On a robot's turning frame, a block clamp must hold eight cables just before they loop across to the swinging lower arm. Take as datum the midpoint between two M8 threaded bosses, 36 mm apart along x, whose tops are level. The clamp stands on an upright face 34 mm to the side (y), with its middle 54 mm up; it is 71 mm tall and 30 wide, its cables run along x, and its two M6 screws, 52 apart one above the other, come from the cable side. Allow for a fitter pulling the cables along y with 200 N. The place is splashed with coolant. A thousand a year are wanted.

Two faces at right angles, one on the bosses and one behind the clamp, make a plain angle: one laser-cut blank of 4 mm S355 with one bend, tumbled and powder coated. The inner bend radius is 4 mm, equal to the thickness.

It is 68 mm wide, which leaves 16 mm from each boss hole's centre to the edge. The upright is 94 mm high and backs the whole clamp.

A 200 N pull acts 52 mm above the middle of the foot's sheet, so it bends the foot with 10.4 Nm. Across the two 9 mm holes 50 mm of width remain: 10,400 / (50 x 4² / 6) = 78 MPa, well inside S355.

Four millimetres would hold few turns of an M6 thread. The upright therefore has two 8.7 mm holes for clinch nuts, pressed in from the back, so the clamp can be closed from the cable side alone.

CAD program (CadQuery, mm):

```python
"""Harness bracket, drawn where it stands on the robot: the datum, midway between the bosses' tops, lies at x -110, y 112, z 378."""

import cadquery as cq

CLEARANCE = {3: 3.4, 4: 4.5, 5: 5.5, 6: 6.6, 8: 9, 10: 11, 12: 13.5, 16: 17.5, 20: 22}
CLINCH_SHANK = 8.7
HARNESS_BOSS, HARNESS_BOSS_TOP = (-110, 112), 378
SHEET = 4
HARNESS_POST_Y, HARNESS_CLAMP = HARNESS_BOSS[1] + 34, (HARNESS_BOSS[0], 432)

start, end = HARNESS_BOSS[0] - 34, HARNESS_BOSS[0] + 34
front, top = HARNESS_BOSS[1] - 14, HARNESS_CLAMP[1] + 40
bend = SHEET  # inner radius

# Sheet bent up from the boss to the clamp
bracket = (
    cq.Workplane("YZ", origin=(start, 0, 0))
    .moveTo(front, HARNESS_BOSS_TOP)
    .lineTo(HARNESS_POST_Y - SHEET - bend, HARNESS_BOSS_TOP)
    .tangentArcPoint((HARNESS_POST_Y, HARNESS_BOSS_TOP + SHEET + bend), relative=False)
    .lineTo(HARNESS_POST_Y, top)
    .lineTo(HARNESS_POST_Y - SHEET, top)
    .lineTo(HARNESS_POST_Y - SHEET, HARNESS_BOSS_TOP + SHEET + bend)
    .tangentArcPoint((HARNESS_POST_Y - SHEET - bend, HARNESS_BOSS_TOP + SHEET), relative=False)
    .lineTo(front, HARNESS_BOSS_TOP + SHEET)
    .close()
    .extrude(end - start)
)

# Screw holes on the boss
harness_holes = (
    cq.Workplane("XY", origin=(*HARNESS_BOSS, HARNESS_BOSS_TOP))
    .pushPoints([(18, 0), (-18, 0)])
    .circle(CLEARANCE[8] / 2)
    .extrude(SHEET)
)

# Holes for the clamp's clinch nuts
harness_nuts = (
    cq.Workplane("XZ", origin=(HARNESS_CLAMP[0], HARNESS_POST_Y, HARNESS_CLAMP[1]))
    .pushPoints([(0, 26), (0, -26)])
    .circle(CLINCH_SHANK / 2)
    .extrude(SHEET)
)

result = bracket.cut(harness_holes).cut(harness_nuts)
```
